The core of our servo rotor is a 100 mm stack of sheets on a 34.04 mm shaft seat. Please design the sheet; the total is two million a year.

A key 10 mm wide and 80 long stands 3 mm out of the seat and carries 43 N m at peak. Outside go two rows of ten arc magnets, each 16.2 mm wide and 49.5 long, with an inside radius of 28.7 mm on 0.1 mm of adhesive. The magnets need placing evenly while the adhesive cures. The second row must sit 3 degrees round from the first, to calm cogging.

The rotor turns at up to 3,000 rpm, so I don't want the key and its slot to leave it out of balance. I'd like one tool for all the sheets.

One sheet serves both rows. Ten nibs, 1.4 mm wide and 0.8 high, space the magnets, and they lie 1.5 degrees off the keyway's symmetry. Turn half the stack over and its nibs fall 1.5 degrees the other way, which makes the 3 degree offset without a second die.

The sheet is 0.5 mm M400-50A, stamped, so 200 make the core. The rim is 57.2 mm across, which leaves 0.1 mm for the adhesive. The bore is 34 mm, so the sheets press onto the seat with 0.04 mm.

The keyway is 10.04 mm wide and 3.3 deep. At peak the key pushes with 43 / 0.017 = 2.5 kN; over its 70 mm of straight flank, 3 mm high, that is only 12 MPa.

The key is shorter than the stack and leaves part of its slot empty. A 3.4 mm hole opposite, 21 mm from the axis, takes out a matching weight, so only small corrections remain for balancing.

CAD program (CadQuery, mm):

```python
"""Rotor lamination."""

import cadquery as cq

LAMINATION = 0.5
POLES = 10
CORE_D = 57.2
CORE_SEAT = 34
SKEW = 3  # between the two rows: half a cogging period
NIB_W, NIB_H = 1.4, 0.8
KEY_W = 10
KEY_HUB = 3.3
POISE_D, POISE_R = 3.4, 21  # a hole opposite the keyway makes up for what the key leaves empty


def core_rim():
    """Nibs space the magnets. They lie half the skew off the keyway, so that a stack turned over gives the second row."""
    nibs = (
        cq.Workplane("XY")
        .polarArray(CORE_D / 2, 180 / POLES + SKEW / 2, 360, POLES)
        .rect(2 * NIB_H, NIB_W)
        .extrude(LAMINATION)
        .edges("|Z")
        .fillet(0.3)
    )
    return cq.Workplane("XY").circle(CORE_D / 2).extrude(LAMINATION).union(nibs)


keyway = (
    cq.Workplane("XY")
    .center(CORE_SEAT / 2, 0)
    .rect(2 * KEY_HUB, KEY_W + 0.04)
    .extrude(LAMINATION)
    .edges("|Z")
    .fillet(0.3)
)
bore = cq.Workplane("XY").circle(CORE_SEAT / 2).extrude(LAMINATION)
poise = cq.Workplane("XY").center(-POISE_R, 0).circle(POISE_D / 2).extrude(LAMINATION)

sheet = core_rim().cut(bore).cut(keyway).cut(poise)

result = sheet
```
